- Carries the ratings, winding diagram and tap table of an outdoor power transformer. An electrician reads it before touching the taps, perhaps twenty years after installation.
- The printed matter needs a clear field of 245 x 130 mm.
- It sits flat on the front cover, a painted steel sheet 2 mm thick. The free area there is 340 mm wide and 195 mm high, between a tag above and a smaller plate below.
- Sun, rain, and wiping with solvent. It must not come loose or be peeled off, and must not let water through the cover.
- 300 a year, each with its own serial number.

Legibility after decades outdoors rules out a printed film, so the plate is 1 mm stainless 304, laser cut and passivated. It needs no coating that could flake and take the text with it. Cutting alone leaves it blank, and ink would give way to sun and solvent, so text, diagram and serial number are laser engraved about 0.1 mm deep. This is done before the plate is passivated, because the laser's heat spoils the skin that keeps stainless from rusting.

I fix it with four sealed 4 mm blind rivets, which can't be peeled off and keep the cover's holes tight. Their 4.1 mm holes lie 7.5 mm from the edges. The 10 mm heads then reach 12.5 mm inward, and a plate of 279 x 164 mm leaves 254 x 139 mm between them, enough for the printed field. It also fits the free area on the cover. The corners have a 1 mm radius, so they don't catch a cloth or a hand.

The rivets are stainless too, mandrels included. In the rain, beside so much bare stainless, zinc-plated steel ones would soon lose their zinc and rust, and in time leak or let go.

The part in FreeCAD (millimetres):

```python
"""Rating plate. Text, diagram and serial number are laser engraved about 0.1 deep in its upper face, and aren't drawn."""

import FreeCAD as App
import Part
from FreeCAD import Vector

PLATE_T, PLATE_CORNER = 1, 1
RATING_W = 279
RATING_H = 164
RIVET_EDGE = 7.5
RATING_RIVETS = [(a * (RATING_W / 2 - RIVET_EDGE), b * (RATING_H / 2 - RIVET_EDGE)) for a in (-1, 1) for b in (-1, 1)]
RIVET_HOLE = 4.1  # for sealed blind rivets of 4, all stainless
width = RATING_W
height = RATING_H
thickness = PLATE_T
holes = RATING_RIVETS
hole_d = RIVET_HOLE
corner = PLATE_CORNER

plate = Part.makeBox(width, height, thickness, Vector(-width / 2, -height / 2, 0))
if corner:
    upright = [
        e for e in plate.Edges
        if abs(e.CenterOfMass.z - thickness / 2) < 1e-6 and e.BoundBox.XLength < 0.01 and e.BoundBox.YLength < 0.01
    ]
    plate = plate.makeFillet(corner, upright)
if holes:
    plate = plate.cut([Part.makeCylinder(hole_d / 2, thickness + 2, Vector(x, y, -1)) for x, y in holes])

result = plate
Part.show(result)
```
